- Closes the underside of a small quadcopter's hull and cools its speed controller. 200 a year.
- Datum: the plane of the hull's screw bosses, z up, y aft.
- Hull opening: x ±34.9, y -48 to 72.6. Its front and rear ends are open from z = 0 to 7.1 and must be closed.
- M2.5 bosses at (±25, -34.5) and (±25, 54.5).
- Payload of 200 g: M3 screws pass through to hull bosses at (±26, ±16.5).
- Two 8 mm leg tubes lie across at y = -42 and 62, undersides at z = 0. They must be held up against rubber pads.
- Controller underside at z = 4.5. It sheds up to 17 W through a soft pad of 32 x 46 mm, 5 mm thick when free, centred at (0, -4).
- A height sensor at (0, 46) looks down through 10 x 6 mm; M2 screws at x = ±8.
- Air may enter, but not under the boards (|x| below 21.3). Dry outdoor use to 40 °C.

The plate is also the heat sink, so it is metal: 1 mm aluminium 5052-H32, laser-cut, bent and anodised. This temper takes an inside bend of one thickness.

The flat is 69.3 x 120 mm, which leaves 0.25 mm a side and 0.3 mm at each end. Two flanges rise 6.8 mm above the inner face and close the open ends, 0.3 mm short of the hull. They also stiffen the plate across, near the leg tubes.

The four screws stand 7.5 mm from the tubes' axes, so the plate hardly bends as it presses the tubes into their pads.

The middle stays unslotted under the thermal pad, which is squeezed from 5 to 4.5 mm and so touches both faces. Twelve slots of 10 x 3 mm start at x = ±23.5, outside the boards. The payload holes are 3.4 mm, so those screws pull on the hull's bosses through the plate.

The part in CadQuery (millimetres):

```python
"""Belly plate. Flat underside on z = 0, so the plane of the hull's screw bosses is z = 1 here; its two flanges close the hull fore and aft."""

import cadquery as cq

SIDES = (1, -1)
FIT = 0.25  # play a side between plate and hull
HOOP_Y = (-42, 62)
HOOP_PAD_X = 25
BELLY_SCREWS = [(s * HOOP_PAD_X, y + inboard * 7.5) for y, inboard in zip(HOOP_Y, SIDES) for s in SIDES]
HULL_HALF = 36.5
HULL_WALL = 1.6
BELLY_Z, BELLY_T, BELLY_FRONT, BELLY_REAR, BELLY_TOP = 59.5, 1, -47.7, 72.3, 67.3
BELLY_HALF = HULL_HALF - HULL_WALL - FIT
BELLY_VENTS, BELLY_VENT_SIZE = [(s * 28.5, y) for s in SIDES for y in (-9, -3, 3, 9, 41.5, 46.5)], (10, 3)  # none lies under a board
PAYLOAD_HOLES = (52, 33)  # four M3 inserts in the hull, for screws that reach 7 deep at most
DOWN_SENSOR_Y = 46
DOWN_SENSOR_HOLES = 16
DOWN_WINDOW = (10, 6)

high = BELLY_TOP - BELLY_Z
plate = (
    cq.Workplane("XY", origin=(0, BELLY_FRONT, 0))
    .box(2 * BELLY_HALF, BELLY_REAR - BELLY_FRONT, high, centered=(True, False, False))
    .edges("|X and <Z")
    .fillet(2 * BELLY_T)
)
inside = (
    cq.Workplane("XY", origin=(0, BELLY_FRONT + BELLY_T, BELLY_T))
    .box(2 * BELLY_HALF, BELLY_REAR - BELLY_FRONT - 2 * BELLY_T, high, centered=(True, False, False))
    .edges("|X and <Z")
    .fillet(BELLY_T)
)
holes = (
    cq.Workplane("XY")
    .pushPoints(BELLY_VENTS)
    .slot2D(*BELLY_VENT_SIZE)
    .pushPoints(BELLY_SCREWS)
    .circle(1.45)
    .rarray(*PAYLOAD_HOLES, 2, 2)
    .circle(1.7)
    .pushPoints([(0, DOWN_SENSOR_Y)])
    .slot2D(*DOWN_WINDOW)
    .pushPoints([(s * DOWN_SENSOR_HOLES / 2, DOWN_SENSOR_Y) for s in SIDES])
    .circle(1.1)
    .extrude(BELLY_T)
)

result = plate.cut(inside).cut(holes)
```
